A hand lever tightens a machine's belt by pushing the motor along its slide, and has to stay there by itself. Datum: the lever's pivot on the motor's plate. Angles run anticlockwise, seen from the motor's side of the plate, from the line toward the fixed end of a link.

- The pivot is a shoulder screw, 10 mm in diameter and 10 mm long under its head.
- The link's near end turns on a 10 mm pin pressed into the lever, 24 mm from the pivot. It stands at 95 degrees when slack and at 185, just past centre, when tight.
- Two 8 mm stop pins stand 60 mm from the pivot, at 199.5 and 320.5 degrees.
- A ball knob with an M8 stud is the handle.
- Belt force: 500 N. Hand force: no more than 130 N.
- 1,200 a year.

The largest torque is 500 N x 24 mm = 12 N m. A handle 105 mm long brings that down to 114 N at the knob.

The stops are 121 degrees apart and the lever turns 90. The rest is taken up by the arm's width and the pins, which gives an arm 24 mm wide, set 120 degrees from the link pin.

A flat lever cut by laser from 10 mm S235 needs no bending or welding. At the edge of the 34 mm hub the arm sees 114 x 88 = 10 N m, or about 10 N/mm².

- Pivot and link pin holes are reamed to 10 mm, and the knob's hole is tapped M8.
- Plate thickness varies and could jam under the screw's head. So an 18 mm spot face brings the pivot to 9.7 mm, and the lever always turns freely.
- Zinc plating protects it.

The part in FreeCAD (millimetres):

```python
"""Tension lever.

The origin is at the pivot, on the face under the screw's head; z points toward the motor's plate, and x toward the link pin.
"""

import math
import FreeCAD as App
import Part
from FreeCAD import Vector

UP = Vector(0, 0, 1)
PLATE_T = 10
THROW = 24
LEVER_L = 105
LEVER_W = 24
LEVER_HUB = 34
LEVER_BEND = 120
PIVOT_SEAT_D, PIVOT_SEAT_T = 18, 9.7  # the lever's spot face and thickness under its ISO 7379 shoulder screw 10 x 10


def polar(r, angle):
    return Vector(r * math.cos(math.radians(angle)), r * math.sin(math.radians(angle)), 0)


def drill(shape, d, places, way, depth):
    for p in places:
        shape = shape.cut(Part.makeCylinder(d / 2, depth, p, way))
    return shape


LEVER_HOLES = [Vector(0, 0, 0), Vector(THROW, 0, 0)]
KNOB_HOLE = polar(LEVER_L, LEVER_BEND)


def arm(length, angle):
    r = LEVER_W / 2
    a, b = Vector(0, -r, 0), Vector(length, -r, 0)
    c, d = Vector(length, r, 0), Vector(0, r, 0)
    outline = Part.Wire([
        Part.LineSegment(a, b).toShape(),
        Part.Arc(b, Vector(length + r, 0, 0), c).toShape(),
        Part.LineSegment(c, d).toShape(),
        Part.LineSegment(d, a).toShape(),
    ])
    solid = Part.Face(outline).extrude(UP * PLATE_T)
    return solid.rotated(Vector(0, 0, 0), UP, angle)


def lever_blank():
    lever = Part.makeCylinder(LEVER_HUB / 2, PLATE_T)
    arms = [arm(length, angle) for length, angle in ((THROW, 0), (LEVER_L, LEVER_BEND))]
    lever = lever.multiFuse(arms).removeSplitter()
    lever = drill(lever, 10, LEVER_HOLES, UP, PLATE_T)
    lever = drill(lever, 8, [KNOB_HOLE], UP, PLATE_T)  # M8
    return lever


lever = lever_blank()
lever = drill(lever, PIVOT_SEAT_D, LEVER_HOLES[:1], UP, PLATE_T - PIVOT_SEAT_T)

result = lever
Part.show(result)
```
